- Job: takes drive low down in a servo's gearbox and hands it to a pinion higher up on the same axis.
- Datum: the axis, z = 0 at the lower edge of the teeth.
- Driving pinion: 13 teeth, module 0.4, 20 degrees, shift +0.5, thinned 0.02 mm, 13.8 mm away, reaching z = 2.2. Ratio near 4.3; backlash 0.08 mm.
- Fixed plastic support in the middle: 9 mm across up to z = 1.7, then 6 mm up to z = 5. It must not be touched.
- Driven pinion: lower end at z = 5.2, with 12 teeth of module 0.6, shift +0.4, turned down to 7.6 mm across for 2.8 mm. It runs on a pin and carries this part.
- Torque 0.5 N m at 530 rpm, greased.
- Neighbouring gears: one within 9.3 mm of the axis above z = 2.3, another within 3.2 mm above z = 8.6.
- 20,000 a year.

The teeth must sit low and the pinion high, with a fixed support between them. That makes the wheel a cup, upside down. Its bore is 9.6 mm, about 0.3 mm clear of the support all round, and its roof is at 5.2 mm, 0.2 above the support.

A ratio of 4.3 gives 56 teeth. Their shift of -0.5 matches the pinion's and keeps the centres. The rim is 1.8 mm wide and stays below the gear that starts at 2.3. Above the rim the cup steps in to 15 mm and then to 12.4, with a wall of 1.4 mm.

The web is 2.8 mm thick. Its socket is broached to the pinion's shortened teeth, 0.02 mm tight on their tips, so 0.5 N m passes by form. The top is countersunk to guide them in.

The mesh force is 45 N. I estimate a flank stress of 1,200 MPa, so the cup is turned and hobbed from 16MnCr5 and case-hardened.

The model, in FreeCAD:

```python
"""Second wheel."""

import math
import FreeCAD as App
import Part
from FreeCAD import Vector

LEAD_IN = 0.3


class Gear:
    def __init__(self, module, teeth, shift, thinning):  # a mesh's backlash is the sum of its thinnings; the wheel takes most of it, so that the pinion keeps its tips
        self.module, self.teeth, self.shift, self.thinning = module, teeth, shift, thinning


WHEEL_2 = Gear(0.4, 56, -0.5, 0.06)
PINION_2 = Gear(0.6, 12, 0.4, 0.015)
PRESSURE_ANGLE, TOOTH_CHAMFER = 20, 0.2
WHEEL_2_B = 1.8
SPIGOT_2_D = 7.6
CUP_BORE, CUP_DEPTH, CUP_WEB, CUP_D, CUP_STEP_D, CUP_STEP_H = 9.6, 5.2, 2.8, 12.4, 15, 3  # the cup covers the fixed support
SPIGOT_PRESS, FLANK_PLAY, MOUTH_EASE = 0.02, 0.02, 0.1  # a wheel's socket is countersunk to just outside its teeth
ORIGIN, AXIS = Vector(0, 0, 0), Vector(0, 0, 1)


def slope(degrees):
    return math.tan(math.radians(degrees))


def polar(radius, radians):
    return Vector(radius * math.cos(radians), radius * math.sin(radians), 0)


def polygon(points):
    return Part.Face(Part.makePolygon(points + points[:1]))


def half_section(points):
    """The (r, z) outline of a round piece, to be revolved about Z."""
    return polygon([Vector(r, 0, z) for r, z in points])


def tip_r(gear):
    return gear.module * (gear.teeth / 2 + 1 + gear.shift)


def root_r(gear):
    return gear.module * (gear.teeth / 2 - 1.25 + gear.shift)


def base_r(gear):
    return gear.module * gear.teeth / 2 * math.cos(math.radians(PRESSURE_ANGLE))


def half_tooth(gear, r):
    """Half the angle that an involute tooth spans at radius r."""
    thickness = gear.module * (math.pi / 2 + 2 * gear.shift * slope(PRESSURE_ANGLE)) - gear.thinning
    roll = math.acos(min(base_r(gear) / r, 1))
    return thickness / (gear.module * gear.teeth) + slope(PRESSURE_ANGLE) - math.radians(PRESSURE_ANGLE) - math.tan(roll) + roll


def tooth_gaps(gear):
    """All gaps of a gear that has a tooth on +X."""
    middle, root, start, end = math.pi / gear.teeth, root_r(gear), max(root_r(gear), base_r(gear)), tip_r(gear) + gear.module / 10
    radii = [start + (end - start) * (k / 5) ** 1.5 for k in range(6)]
    flanks = [[polar(r, middle + side * (middle - half_tooth(gear, r))) for r in radii] for side in (-1, 1)]
    feet = [polar(root, middle + side * (middle - half_tooth(gear, start))) for side in (-1, 1)]
    sides = []
    for foot, flank in zip(feet, flanks):
        curve = Part.BSplineCurve()
        curve.interpolate(flank)
        side = [curve.toShape()]
        if start > root:
            side = [Part.makeLine(foot, flank[0])] + side
        sides.append(side)
    bottom = Part.Arc(feet[0], polar(root, middle), feet[1]).toShape()
    peak = polar(end + gear.module / 4, middle)
    top = [Part.makeLine(flanks[1][-1], peak), Part.makeLine(peak, flanks[0][-1])]
    gap = Part.Face(Part.Wire([bottom] + sides[1] + top + sides[0][::-1]))
    return [gap.rotated(ORIGIN, AXIS, 360 * k / gear.teeth) for k in range(gear.teeth)]


def socket_outline(pinion, spigot_d):
    """The broached hole that takes a pinion's shortened teeth, tight on their tips."""
    inner, outer = root_r(pinion) + 2 * FLANK_PLAY, (spigot_d - SPIGOT_PRESS) / 2
    radii = inner, (inner + outer) / 2, outer
    flank = [(r, half_tooth(pinion, r) + FLANK_PLAY / r) for r in radii]
    tooth = [(r, -a) for r, a in flank] + [(outer, 0)] + flank[::-1]
    return [polar(r, a + 2 * math.pi * k / pinion.teeth) for k in range(pinion.teeth) for r, a in tooth]


def mouth_r(spigot_d):
    return spigot_d / 2 + MOUTH_EASE


def rim_profile(gear, width, z=0):
    r, c = tip_r(gear), TOOTH_CHAMFER
    return [(r - c, z), (r, z + c), (r, z + width - c), (r - c, z + width)]


CUP_H = CUP_DEPTH + CUP_WEB
WHEEL_2_PROFILE = [(0, CUP_DEPTH), (CUP_BORE / 2, CUP_DEPTH), (CUP_BORE / 2, LEAD_IN), (CUP_BORE / 2 + LEAD_IN, 0), *rim_profile(WHEEL_2, WHEEL_2_B),
                   (CUP_STEP_D / 2, WHEEL_2_B), (CUP_STEP_D / 2, CUP_STEP_H), (CUP_D / 2, CUP_STEP_H), (CUP_D / 2, CUP_H - LEAD_IN), (CUP_D / 2 - LEAD_IN, CUP_H), (0, CUP_H)]

r = mouth_r(SPIGOT_2_D)
up = Vector(0, 0, CUP_H)
part = half_section(WHEEL_2_PROFILE).revolve(ORIGIN, AXIS, 360)
part = part.cut(Part.makeCone(0, r, r, Vector(0, 0, CUP_H - r)))
part = part.cut([gap.extrude(up) for gap in tooth_gaps(WHEEL_2)])
part = part.cut(polygon(socket_outline(PINION_2, SPIGOT_2_D)).extrude(up))

result = part.removeSplitter()
Part.show(result)
```
